A hand-guided lifting arm turns on top of a fixed column. This part is the column's shaft.

Datum: the foot plate's top face, on the column's axis.
- It stands on the foot plate, which has a 184 mm hole, and carries a steel flange whose underside is at 1,723 mm.
- The flange has M12 threads on a 230 mm circle; leave them clear.
- Four upright steel gussets, 280 mm high, brace it at 45° to the base's sides.
- An air hose rises inside. It enters through a boss with a 24.8 mm spigot, square to the axis, 90 mm below the flange.
- Load: 3.7 kN·m of bending from any side, and about 4 kN down.
- The top may lean by 2 mrad at most, or the arm drifts.
- Indoors; 60 a year.

Lean decides this part, not strength. The bending comes from every side and a hose must pass inside, so I take round tube in S235, which welds easily to the flange, gussets and foot.

A 203.2 mm tube with a 6.35 mm wall has a second moment of area of 1,904 cm⁴. Under 3.7 kN·m over 1,723 mm its top leans 1.6 mrad, with only 20 MPa in the plain wall. A 168.3 mm tube of the same wall would lean 2.9 mrad and fail. The outside still passes 7 mm inside the M12 threads, and the 190.5 mm bore surrounds the foot plate's hole, so the whole wall stands on plate.

The tube is sawn square to 1,723 mm. One 25 mm hole, 90 mm below the top, takes the inlet's spigot with 0.2 mm of play, so the boss finds its own place for welding.

The model, in CadQuery:

```python
"""Column tube."""

import cadquery as cq

COLUMN_D, COLUMN_WALL, COLUMN_L = 203.2, 6.35, 1723
INLET_DOWN = 90
INLET_HOLE = 25

inlet = (
    cq.Workplane("XZ", origin=(0, -COLUMN_D / 2, COLUMN_L - INLET_DOWN))
    .circle(INLET_HOLE / 2)
    .extrude(-2 * COLUMN_WALL)
)

tube = (
    cq.Workplane("XY")
    .circle(COLUMN_D / 2)
    .circle(COLUMN_D / 2 - COLUMN_WALL)
    .extrude(COLUMN_L)
    .cut(inlet)
)

result = tube
```
